- Needed: six a year, to hold the loudspeaker of a talking bust, facing up under its neck.
- Datum: the neck axis on the base plate's top; x forward, y left, z up, mm.
- Loudspeaker: 24 g, frame 38 mm square, centred at (−35, 0), its underside at z = 102. Four M3 screws on a 30 mm square. The basket, 27 mm across, hangs 12 mm below the frame.
- Base plate: M4 threads at (−45, 56) and (−25, 56).
- A servo stands under the loudspeaker, from x = −62 to −42 and y = −17 to 37, up to z = 55.
- The neck column, 25 mm thick, turns on the datum axis.
- Nothing else loads it. The shell over it is closed later, so nuts can't be held from below.

The loudspeaker has to sit above a servo, while the only threads in the floor are to one side. That calls for a Z: a foot outward on the base, a leg past the servo, and a shelf back over it. One strip of sheet gives all three with two folds.

The leg's inner face is at y = 42, 5 mm beyond the servo. The strip is 38 mm wide, like the loudspeaker's frame, which leaves 3.5 mm to the turning column.

The weight is only 0.24 N, so strength settles nothing. I choose 3 mm aluminium because M3 threads hold in it directly, with six turns, and no nuts are needed. Both bends have a 3 mm inside radius. A 28 mm hole lets the 27 mm basket through. The foot has two 4.5 mm holes, out beyond the leg where a key can reach the screws from above.

The part in build123d (millimetres):

```python
"""Speaker bracket. Here z = 0 is the bench under the feet, 10 mm below the base plate's top; x and y are the brief's."""

import math
from functools import cache
from build123d import *

CLEAR = {2: 2.4, 3: 3.4, 4: 4.5, 5: 5.5}
FOOT_T, BASE_T = 6, 4
BASE_Z = FOOT_T + BASE_T
SPEAKER_AT, SPEAKER_D, SPEAKER_PITCH = (-35, 0, 112), 36, 30
SPEAKER_LEG_Y, SPEAKER_FOOT, SPEAKER_T = 42, 20, 3
X, Y, Z = Vector(1, 0, 0), Vector(0, 1, 0), Vector(0, 0, 1)
CUT = Mode.SUBTRACT
sin = lambda angle: math.sin(math.radians(angle))
cos = lambda angle: math.cos(math.radians(angle))
level = lambda z: Plane.XY.offset(z)


def at(origin, z=Z, x=None):
    return Location(Plane(origin, x or (X if abs(Vector(z).X) < 0.9 else Y), z))


def outline(corners):
    """A face through corners (u, v), or (u, v, radius) where one is rounded."""
    points, bends = [Vector(*c[:2]) for c in corners], []
    for k, (p, corner) in enumerate(zip(points, corners)):
        a, b = (points[k - 1] - p).normalized(), (points[(k + 1) % len(points)] - p).normalized()
        half, r = a.get_angle(b) / 2, corner[2] if len(corner) > 2 else 0
        bends += [(p + a * r * cos(half) / sin(half), p + (a + b).normalized() * (r / sin(half) - r), p + b * r * cos(half) / sin(half)) if r else (p,)]
    edges = []
    for before, here in zip(bends[-1:] + bends, bends):
        edges += [Edge.make_line(before[-1], here[0])] if (before[-1] - here[0]).length > 1e-6 else []
        edges += [Edge.make_three_point_arc(*here)] if len(here) > 1 else []
    return Face(Wire(edges))


def rectangle(u0, u1, v0, v1, radius=0):
    return [(u, v, radius)[:3 if radius else 2] for u, v in ((u0, v0), (u1, v0), (u1, v1), (u0, v1))]


def slab(shape, plane, rise):
    return Solid.extrude(plane * (shape if isinstance(shape, Face) else outline(shape)), rise)


def box(x, y, z):
    return Solid.make_box(abs(x[1] - x[0]), abs(y[1] - y[0]), abs(z[1] - z[0]), Plane((min(x), min(y), min(z))))


def rod(start, along, d, long):
    return Solid.make_cylinder(d / 2, long, Plane(at(start, along)))


def piece(builder):
    """The finished piece; chips that its cuts have freed are dropped."""
    return Part([max(builder.part.solids(), key=lambda s: s.bounding_box(optimal=False).diagonal)])


square = lambda x, y, long, wide: [(x + i * long / 2, y + j * wide / 2) for i in (-1, 1) for j in (-1, 1)]
SPEAKER_HOLES = square(*SPEAKER_AT[:2], SPEAKER_PITCH, SPEAKER_PITCH)
SPEAKER_FEET = [(SPEAKER_AT[0] + way_ * 10, SPEAKER_LEG_Y + SPEAKER_FOOT - 6) for way_ in (-1, 1)]


def bend(centre, axis, start, inside, thick, long):
    """A quarter bend of sheet about a line that runs from centre along axis; it begins toward start."""
    section = Plane(centre, start, Vector(start).cross(axis)) * outline(rectangle(inside, inside + thick, 0, long))
    return Solid.revolve(section, 90, Axis(centre, axis))


SPEAKER_HALF, SPEAKER_MOUTH = SPEAKER_PITCH / 2 + 4, SPEAKER_D - 8


@cache
def make_speaker_bracket():
    (x, _, top), t, leg, half = SPEAKER_AT, SPEAKER_T, SPEAKER_LEG_Y, SPEAKER_HALF
    with BuildPart() as p:
        add(slab([(x - half, leg + 2 * t), (x + half, leg + 2 * t), (x + half, leg + SPEAKER_FOOT, 3), (x - half, leg + SPEAKER_FOOT, 3)], level(BASE_Z), Z * t))
        add(bend((x - half, leg + 2 * t, BASE_Z + 2 * t), X, -Y, t, t, 2 * half))
        add(box((x - half, x + half), (leg, leg + t), (BASE_Z + 2 * t, top - 2 * t)))
        add(bend((x - half, leg - t, top - 2 * t), X, Y, t, t, 2 * half))
        add(slab([(x - half, leg - t), (x - half, -half, 3), (x + half, -half, 3), (x + half, leg - t)], level(top), Z * -t))
        add([rod(SPEAKER_AT, -Z, SPEAKER_MOUTH, t)] + [rod((*hole, top), -Z, 3, t) for hole in SPEAKER_HOLES] + [rod((*hole, BASE_Z), Z, CLEAR[4], t) for hole in SPEAKER_FEET], mode=CUT)
    return piece(p)


result = make_speaker_bracket()
```
